On top of a robot's elbow drive, a carrier is needed for the sensor that reads the joint's angle. It rests on three M3 posts, 30.5 mm from the drive axis at 57, 180 and 303°. On the axis it holds a flanged ball bearing, 15 mm outside, in which a 10 mm tube turns; the tube never runs quite true, and the carrier's middle must follow it. Below hang two units with M2 threads:

- the readhead, threads at x = 9.5, y = ±8 mm; its plug passes upward at x = 11.2 mm and needs 4 x 9 mm;
- a solenoid, 10 x 12 mm, centred 29 mm out at 225°, threads 4 mm either side of that radius.

Two cables, arriving near the posts at 57 and 180°, must be tied down. Everything stays within 34.5 mm of the axis. Loads are a few newtons, and the yearly need is 3,000.

Small loads and a flat pattern full of holes suit a stamping from 1.5 mm aluminium 5052-H32. No slot is narrower than the sheet is thick, so the punches last.

The plate is a disc of 21.5 mm radius with three arms, 7 mm wide, to the posts. A tongue reaches out to the solenoid. The arms end 33.7 mm from the axis, inside the room given.

To let the middle follow the tube, three curved slots run round it at 17 mm radius, each sweeping 96°. Each post's arm meets the disc near the middle of a slot, so its load must go round the slot's ends, along a rim 3.75 mm wide. This rim bends out of the sheet's plane, so the middle tips with the tube.

Sideways, the plate doesn't follow. In its own plane the rim resists each arm with over 2,000 N/mm. The tube, turned down to 10 mm only at its top end for the bearing, is otherwise 10.5 mm outside with an 8 mm bore. Held 84 mm below the bearing, it resists with only 3 x 69,000 x 396 / 84³ = 138 N/mm, so it is the tube that bends. A narrower rim wouldn't cure this. At 1.5 mm, the sheet's own thickness, it would still resist each arm with over 2,000 x (1.5 / 3.75)³ = 128 N/mm, and the three arms together with at least 1.5 times that, 192 N/mm. Longer, folded arms would need a second ring of slots, and the solenoid's tongue lies across its room.

The tube's run-out must therefore be one that the drive can keep and the bearing can bear. The fits under the tube's flange can put it 0.03 mm off the axis, and the joint's main bearing some 0.01 mm. Seats that are parallel within 0.02 mm across 50 mm add up to 0.02 x 84 / 50 = 0.034 mm. The tube's designer is asked for a total run-out of at most 0.1 mm at the bearing, measured with the tube pressed into its flange, which adds 0.05 mm. Together that is 0.124 mm off the axis, so the limit in the drive is 0.25 mm of total run-out.

The plate's 3.4 mm post holes let it settle round the tube before it is screwed down. Half a turn later the tube would stand up to 0.25 mm aside, and holding it back puts at most 0.25 x 138 = 34.5 N on the bearing. That is well over the brief's few newtons, but a 10 x 15 mm ball bearing carries some 400 N at rest. The need to follow the tube sideways stays missed, and the lead engineer must decide whether a tube that bends instead will do.

The bearing's hole is 15.04 mm, for bonding. A 4 x 9 mm window passes the readhead's plug, and pairs of 1.5 x 3 mm slots in two arms take the cable ties. Two more 2.4 mm holes lie 11 mm either side of the axis.

The part in build123d (millimetres):

```python
"""Size 1 end plate."""

from dataclasses import dataclass
from functools import cache
from math import cos, radians, sin, tan
from build123d import *

BAND = 1.2
PLAY = 0.04
CLEAR = {2: 2.4, 3: 3.4, 4: 4.5, 5: 5.5, 6: 6.6}
DRAFT = 1
BULKHEAD = 6
HUB_H = 3.5
TUBE_BEARING_OD = 15
TUBE_HUB_H = 2
SPLINE_Z = 1
CARRIER_T = 3
CARRIER_SPIGOT = 2
PRELOAD_T = 1
STAR_Z = 2.5
STAR_T = 1.5
WASHER_T = 0.8
SOLENOID = (10, 12, 17)
SOLENOID_SCREWS = [(0, -4), (0, 4)]
READER_X = 11.2
READER_WINDOW = (4, 9)
READER_SCREWS = [(9.5, -8), (9.5, 8)]
SLIP_RING_SCREWS = [(0, -11), (0, 11)]
CODE_RING_Z = 7.7
BOARD_POST = 12
PLATE_POST = 10
BOARD_T = 1.6
PLATE_T = 1.5
PLATE_ARM = 7
TIE_W = 3
DISC_Z = STAR_Z + STAR_T + WASHER_T


def slope(angle):
    return tan(radians(angle))


def polar(r, angle):
    return r * cos(radians(angle)), r * sin(radians(angle))


def circle_of(r, count, start=0):
    return [polar(r, start + k * 360 / count) for k in range(count)]


@dataclass(frozen=True)
class Size:
    """The elbow drive's sizes; its heights run upward along the drive axis. The plate itself is built with its underside at z = 0."""
    name: str
    r: float
    wall: float
    port_z: float
    port: float
    collar: float
    spigot_r: float
    screw: int
    screws: int
    mouth_z: float
    mouth_angle: float
    lid_z: float
    lid_angle: float
    lid_edge: float
    bead_h: float
    post_r: float
    post_angle: float
    lid_post: float
    gear: int
    gear_r: float
    pitch_r: float
    spline_r: float
    spline_t: float
    brim_t: float
    seat_z: float
    gear_screw: int
    stator_r: float
    rotor_r: float
    stack: float
    winding: float
    motor_amps: float
    motor_ohms: float
    brake_angle: float
    disc_t: float
    disc_free: float
    disc_h: float
    lid_ribs: tuple = ()

    band_r = property(lambda s: s.r - BAND)
    room_r = property(lambda s: s.spigot_r + 2)
    screw_z = property(lambda s: s.collar / 2 - 0.1)
    screw_l = property(lambda s: 2 * s.screw + 2)
    screw_angles = property(lambda s: [(k + 0.5) * 360 / s.screws for k in range(s.screws)])
    thread_l = property(lambda s: s.screw_l - (s.band_r - s.spigot_r) + 1)
    gear_holes = property(lambda s: [polar(s.gear_r - 3, a) for a in s.screw_angles])
    spline_holes = property(lambda s: circle_of(s.spline_r - 3, s.screws))
    spline_top = property(lambda s: SPLINE_Z + s.spline_t)
    centring_r = property(lambda s: s.pitch_r + 2)
    tube_z = property(lambda s: -s.collar - TUBE_HUB_H)
    brim_z = property(lambda s: s.seat_z - s.brim_t)
    floor_z = property(lambda s: s.seat_z + BULKHEAD)
    seal_z = property(lambda s: s.seat_z - HUB_H + 1)
    front_z = property(lambda s: s.floor_z + PRELOAD_T)
    stack_z = property(lambda s: s.floor_z + 1 + s.winding)
    deck_z = property(lambda s: s.stack_z + s.stack + s.winding + 1 + CARRIER_SPIGOT)
    lead_z = property(lambda s: s.stack_z + s.stack + s.winding / 2)
    carrier_top = property(lambda s: s.deck_z + CARRIER_T)
    nut_z = property(lambda s: s.carrier_top + DISC_Z + s.disc_h)
    magnet_z = property(lambda s: s.carrier_top + CODE_RING_Z)
    board_z = property(lambda s: s.carrier_top + BOARD_POST)
    board_top = property(lambda s: s.board_z + BOARD_T)
    plate_z = property(lambda s: s.board_top + PLATE_POST)
    plate_top = property(lambda s: s.plate_z + PLATE_T)
    boss_z = property(lambda s: s.plate_top + s.lid_post)
    top_z = property(lambda s: s.mouth_z + s.r * slope(s.mouth_angle))
    deck_r = property(lambda s: s.post_r + 3.2)
    plate_r = property(lambda s: s.post_r - 9)
    board_flat = property(lambda s: s.post_r - 2)
    carrier_flat = property(lambda s: s.board_flat + 0.5)
    guard_r = property(lambda s: s.carrier_flat - 0.1)
    post_angles = property(lambda s: [s.post_angle, 180, -s.post_angle])
    posts = property(lambda s: [polar(s.post_r, a) for a in s.post_angles])
    brake_r = property(lambda s: s.stator_r + 4)
    brake_at = property(lambda s: polar(s.brake_r, s.brake_angle))
    brake_place = property(lambda s: Rot(0, 0, s.brake_angle) * Pos(s.brake_r, 0, 0))
    tie_r = property(lambda s: s.post_r - 6.5)
    socket_r = property(lambda s: s.post_r - 2.5)
    socket_angles = property(lambda s: {"port": s.post_angle + 35, "tube": 140, "brake": 87 + s.brake_angle / 2, "motor": 276})
    encoder_socket = property(lambda s: (s.board_flat - 3.5, 0))
    mouth = property(lambda s: Plane(Pos(0, 0, s.mouth_z) * Rot(0, -s.mouth_angle, 0)))
    lid_top = property(lambda s: Plane(Pos(0, 0, s.lid_z) * Rot(0, -s.lid_angle, 0)))

    def inner_r(self, z):
        return self.r - self.wall - (self.top_z - z) * slope(DRAFT)


SIZE1 = Size("Size 1", r=37.5, wall=2.5, port_z=47.5, port=52.7, collar=7, spigot_r=33, screw=3, screws=8,
             mouth_z=71, mouth_angle=22, lid_z=104, lid_angle=0, lid_edge=9, bead_h=5.5, post_r=30.5, post_angle=57, lid_post=14, lid_ribs=(143, -143),
             gear=14, gear_r=35, pitch_r=18, spline_r=25, spline_t=6, brim_t=2.5, seat_z=24.5, gear_screw=22,
             stator_r=25, rotor_r=14.5, stack=14, winding=3.5, motor_amps=2.3, motor_ohms=2.1,
             brake_angle=225, disc_t=0.45, disc_free=1.05, disc_h=0.7)


def circles(places, d, z):
    with BuildSketch(Plane.XY.offset(z)) as sketch:
        with Locations(*places):
            Circle(d / 2)
    return sketch.sketch


def drill(places, d, z, depth):
    """Holes from the height z, upward if the depth is positive."""
    extrude(circles(places, d, z), depth, mode=Mode.SUBTRACT)


def solenoid_holes(s):
    return [tuple((s.brake_place * Pos(*at)).position)[:2] for at in SOLENOID_SCREWS]


def plate_slots(s):
    """Radius, start and sweep of the slots that let the plate's middle tip with the tube."""
    rings = [r for r in (17, 20.5, 24) if r < s.plate_r - 3]
    return [(r, 60 * k + 120 * n + 12, 96) for k, r in enumerate(rings) for n in range(3)]


def make_end_plate(s):
    with BuildPart() as plate:
        with BuildSketch() as outline:
            Circle(s.plate_r)
            with Locations([Rot(0, 0, a) * Pos((s.post_r - 0.3) / 2, 0) for a in s.post_angles]):
                SlotCenterToCenter(s.post_r - 0.3, PLATE_ARM)
            with Locations(s.brake_place * Pos(-5, 0)):
                RectangleRounded(16, SOLENOID[1] + 2, 2)
            fillet([v for v in outline.vertices() if abs(Vector(v).length - s.plate_r) < 0.01 and abs(v.Y) > 0.01], 2)
            Circle((TUBE_BEARING_OD + PLAY) / 2, mode=Mode.SUBTRACT)
            with Locations((READER_X, 0)):
                RectangleRounded(*READER_WINDOW, 1, mode=Mode.SUBTRACT)
            for r, start, sweep_angle in plate_slots(s):
                SlotArc(Edge.make_circle(r, start_angle=start, end_angle=start + sweep_angle), PLATE_T, mode=Mode.SUBTRACT)
            with Locations([Rot(0, 0, a) * Pos(s.tie_r + side * 2, 0) for a in s.post_angles[:2] for side in (1, -1)]):
                RectangleRounded(PLATE_T, TIE_W, 0.5, mode=Mode.SUBTRACT)
        extrude(amount=PLATE_T)
        drill(s.posts, CLEAR[3], 0, PLATE_T)
        drill(READER_SCREWS + SLIP_RING_SCREWS + solenoid_holes(s), CLEAR[2], 0, PLATE_T)
    return plate.part


@cache
def piece(make, *sizes):
    return make(*sizes)


result = piece(make_end_plate, SIZE1)
```
